- Catches 0.9 l/min of water that falls back around an ultrasound nozzle, and what drips from a wiper bar beside it.
- Datum: the upright nozzle axis and the tops of two M4 standoffs at (-46,±25); x right, y back.
- Nozzle: 19.98 mm in diameter, sliding 12 mm. Its O-ring (1.5 mm cord on a 17.7 mm groove floor) moves between heights of 3 and 15 mm and must seal.
- Wiper bar, 10 x 76 mm, centred at (-63,0), rests at a height of 18 mm and lifts 12. Below it: 4 mm guide pins at (-63,±33), a 5.5 mm hexagonal stem at (-63,0) with a 9 mm return spring, and an 8 mm hose fitting at (-63,16).
- Drain fitting: M16x1, 11 mm bore, from below.
- Plate holders pass at 36 mm. A drive stands at x 36; any overflow must run away from it.
- The tip of a sensor fork reaches in from the front, up to y -43 at x 2 to 24, between heights of 22 and 34 mm.
- 40 a year.

Water has to run downhill to one drain, and past the nozzle's seal it must not go. I mill the basin from acetal, which doesn't corrode and lets the O-ring slide; a mould isn't worth it for 40.

The nozzle bore is 20.1 mm, which squeezes the ring by 20%. It is plain from 1.5 to 17 mm, so the ring stays in it over the whole stroke, and a 30 degree lead-in below guides the ring in.

Floors step down: tray at 28 mm, well round the nozzle at 17, wiper gutter at 14, sump at 8. The gutter's rim, at 18 mm, is the lowest and lies on the left, so an overflow runs away from the drive. That leaves 10 mm of head over the sump, and the 11 mm drain passes about 0.6 x 95 mm² x 0.44 m/s = 1.5 l/min.

The wiper's stem and hose pass through a raised island in the gutter, and a pocket below seats the spring. Tray walls are 4 mm thick; the one toward the drive is bevelled outside, from 6 mm at the tray's floor to 1 mm at the rim. The highest rim, at 33 mm, clears the holders by 3 mm.

CAD program (CadQuery, mm):

```python
"""Basin. Tray, well and the wiper's gutter drain into a sump; the lowest rim is the gutter's, away from the focus drive.
The nozzle's axis is x = y = 0, and the standoffs' tops lie at z = 178."""

from math import cos, radians, sin, tan
import cadquery as cq

METRIC = {2: (0.4, 2.4, 4.5), 2.5: (0.45, 2.9, 5), 3: (0.5, 3.4, 6), 4: (0.7, 4.5, 8), 5: (0.8, 5.5, 10), 6: (1, 6.6, 11)}  # pitch, clearance, counterbore


def grid(xs, ys):
    return [(x, y) for x in xs for y in ys]


BED_T = 12
CARRIAGE_TOP = 21
AXIS_H = BED_T + CARRIAGE_TOP
FRAME_T = 10
SOURCE = (-167, -13, 224)
STAGE_TOP = SOURCE[2] - FRAME_T - 2 * AXIS_H
NOSE_TOP = 211
NOSE_D = 20
BASIN_Z, BASIN_LEDGE, BASIN_FEET = STAGE_TOP + 30, 196, grid((-46,), (-25, 25))
WIPER_X = -63
WIPER_GUIDES = (-33, 33)
WIPER_PORT = 16
WIPER_SPRING_D = 9
SPRING_SINK = 6
WELL_D, WELL_FLOOR, BASIN_RIGHT, BASIN_BEVEL, BASIN_BORE, BLEND = 28, 195, 33, 16, NOSE_D + 0.1, 3
BASIN, BASIN_R = [(-50, -45), (-50, 39), (BASIN_RIGHT, 39), (BASIN_RIGHT, -31), (-4, -31), (-4, -45)], 5.5
BASIN_TRAY = [(-46, -41), (-46, 35), (WELL_D / 2 + 2, 35), (WELL_D / 2 + 2, -27), (-8, -27), (-8, -41)]
TRAY_FLOOR = NOSE_TOP - 5
LEDGE_LEFT, LEDGE_HALF, LEDGE_R, RUN_OUT = -78, 39, 8.5, -60  # the ledge's blend runs out before the step
BASIN_FOOT = [(RUN_OUT, -LEDGE_HALF), (RUN_OUT, LEDGE_HALF), (BASIN_RIGHT, LEDGE_HALF), (BASIN_RIGHT, -45), (-50, -45), (-56, -LEDGE_HALF)]
SUMP_FLOOR = 186
GUTTER_FLOOR = 192
DRAIN = (-24, 22)
BORE_LEAD = 1.5  # depth of the 30 degree lead-in for the seal


def block(x0, x1, y0, y1, z0, z1, radius=0):
    body = cq.Workplane("XY", origin=((x0 + x1) / 2, (y0 + y1) / 2, z0)).rect(x1 - x0, y1 - y0).extrude(z1 - z0)
    return body.edges("|Z").fillet(radius) if radius else body


def prism(points, start, end):
    return cq.Workplane("XY", origin=(0, 0, start)).polyline(points).close().extrude(end - start)


def rods(d, points, length, level=BASIN_Z):
    return cq.Workplane("XY", origin=(0, 0, level)).pushPoints(points).circle(d / 2).extrude(length)


def tapped(body, size, points, depth):
    """A blind thread, drilled three pitches deeper."""
    pitch = METRIC[size][0]
    return body.cut(rods(size, points, depth)).cut(rods(size - pitch, points, depth + 3 * pitch))


def lead_in(d, level):
    """A cone of 30 degrees at the mouth of a bore."""
    return cq.Solid.makeCone(d / 2 + BORE_LEAD * tan(radians(30)), d / 2, BORE_LEAD, pnt=cq.Vector(0, 0, level))


ledge = block(LEDGE_LEFT, -30, -LEDGE_HALF, LEDGE_HALF, BASIN_Z, BASIN_LEDGE, LEDGE_R).faces(">Z").edges().fillet(BLEND)
foot = prism(BASIN_FOOT, BASIN_Z, BASIN_LEDGE).edges("|Z and (not <X)").fillet(LEDGE_R)
part = ledge.union(foot)

cutter = (
    cq.Workplane("XZ")
    .moveTo(0, 0)
    .lineTo(0.5, 0)
    .threePointArc((BLEND + 0.5 - BLEND * cos(radians(45)), BLEND * sin(radians(45))), (BLEND + 0.5, BLEND))
    .lineTo(0, BLEND)
    .close()
    .revolve(180, (0, 0, 0), (0, 1, 0))
    .rotate((0, 0, 0), (0, 0, 1), -90)
)
for side in (-1, 1):
    part = part.cut(cutter.translate((RUN_OUT, side * (LEDGE_HALF + 0.5), BASIN_LEDGE - BLEND)))

basin = prism(BASIN, BASIN_Z, NOSE_TOP).edges("|Z").fillet(BASIN_R).faces(">Z").edges().fillet(BLEND)
part = part.union(basin)
part = part.cut(prism(BASIN_TRAY, TRAY_FLOOR, NOSE_TOP).edges("|Z").fillet(4.5))
bevel = (
    cq.Workplane("XZ")
    .polyline([(BASIN_RIGHT - BASIN_BEVEL, NOSE_TOP), (BASIN_RIGHT, NOSE_TOP - BASIN_BEVEL), (BASIN_RIGHT, NOSE_TOP)])
    .close()
    .extrude(50, both=True)
)
part = part.cut(bevel)
part = part.cut(rods(WELL_D, [(0, 0)], 20, WELL_FLOOR))

# spillway, sump and gutter
part = part.cut(block(-WELL_D / 2, WELL_D / 2, 0, 20, WELL_FLOOR, NOSE_TOP))
part = part.cut(block(-36, WELL_D / 2, 12, 32, SUMP_FLOOR, NOSE_TOP, 4.5))
part = part.cut(block(WIPER_X - 11.4, WIPER_X + 11.4, -28, 28, GUTTER_FLOOR, BASIN_LEDGE, 3.5))
part = part.cut(block(-56, -28, 12, 19, GUTTER_FLOOR, NOSE_TOP, 2.2))
part = part.union(block(WIPER_X - 7, WIPER_X + 7, -7, WIPER_PORT + 7, GUTTER_FLOOR, BASIN_LEDGE, 6.5))

part = part.cut(rods(BASIN_BORE, [(0, 0)], 30))
part = part.cut(cq.Workplane(obj=lead_in(BASIN_BORE, BASIN_Z)))
part = part.cut(rods(16, [DRAIN], SUMP_FLOOR - BASIN_Z))  # M16x1
part = tapped(part, 4, BASIN_FEET, 9.5)
part = part.cut(rods(4.2, grid((WIPER_X,), WIPER_GUIDES), 30))
part = part.cut(rods(11, [(WIPER_X, WIPER_PORT)], 30))
part = part.cut(rods(7.5, [(WIPER_X, 0)], 30))
part = part.cut(rods(WIPER_SPRING_D + 1, [(WIPER_X, 0)], SPRING_SINK))

result = part
```
